A frame carries both arms of a bench robot. This piece joins its column to the cast base. Coordinates are x across and y to the rear, from the robot's centre.

- The column, an aluminium box 80 wide and 140 deep, stands on this piece with its centre at (0, 78).
- The base offers a flat top with M8 threads at x = ±70, y = −58, 124 and 146. Their screws go in from above, with the column in place.
- Rubber grommets 38 in diameter lie on the base at (±102, 40).
- Cover feet begin at x = ±86.
- Load from the column: up to 360 N m forward or 200 N m sideways, and about 50 kg.
- The underside must be flat once the frame is finished.
- Dry, hidden, 60 a year.

A plain plate does this job: 6061-T6, 10 mm thick when finished, laser-cut from 12 mm stock with its six 9 mm holes. It welds to the column, and its underside is faced down to the 10 mm on the finished frame, because the weld will pull it out of flat.

The edges lie 12 mm beyond the bolt centres, which gives 164 × 228 mm. The sides then end at x = ±82, 1 mm from the grommets' lips and 4 mm from the cover's feet, so the plate cannot grow much wider.

Thickness follows from the rear bolts. If the column tips forward about its front face, the two on each side pull with about 1400 N together. Sideways is worse: the column tips about one side wall, and the two rear bolts beyond the other, 110 mm away, pull with 200 / 0.11 = about 1800 N together, as the front one stands too far from the column to help much. They sit 30 mm from the column's wall. Over some 60 mm of working plate that is 1800 × 30 × 6 / (60 × 10²) = 54 MPa, which softened metal beside a weld can still carry.

CAD program (FreeCAD, mm):

```python
"""Frame foot."""

import FreeCAD as App
import Part
from FreeCAD import Vector

PLATE_T = 10
FOOT_W, FOOT_Y0, FOOT_Y1 = 164, -70, 158
FOOT_BOLTS = [(sx * 70, y) for sx in (-1, 1) for y in (-58, 124, 146)]  # x, y: clear of the frame's tubes to the arms, so that a driver comes straight down
CLEAR = {2: 2.4, 2.5: 2.9, 3: 3.4, 4: 4.5, 5: 5.5, 6: 6.6, 8: 9}


def slab(x, y0, y1, radius, z, height):
    """A plate with rounded corners, from -x to x and y0 to y1."""
    box = Part.makeBox(2 * x, y1 - y0, height, Vector(-x, y0, z))
    corners = [e for e in box.Edges if e.BoundBox.ZLength > height / 2]
    return box.makeFillet(radius, corners)


foot = slab(FOOT_W / 2, FOOT_Y0, FOOT_Y1, 10, 0, PLATE_T)
holes = [Part.makeCylinder(CLEAR[8] / 2, PLATE_T + 2, Vector(x, y, -1)) for x, y in FOOT_BOLTS]

result = foot.cut(holes)
Part.show(result)
```
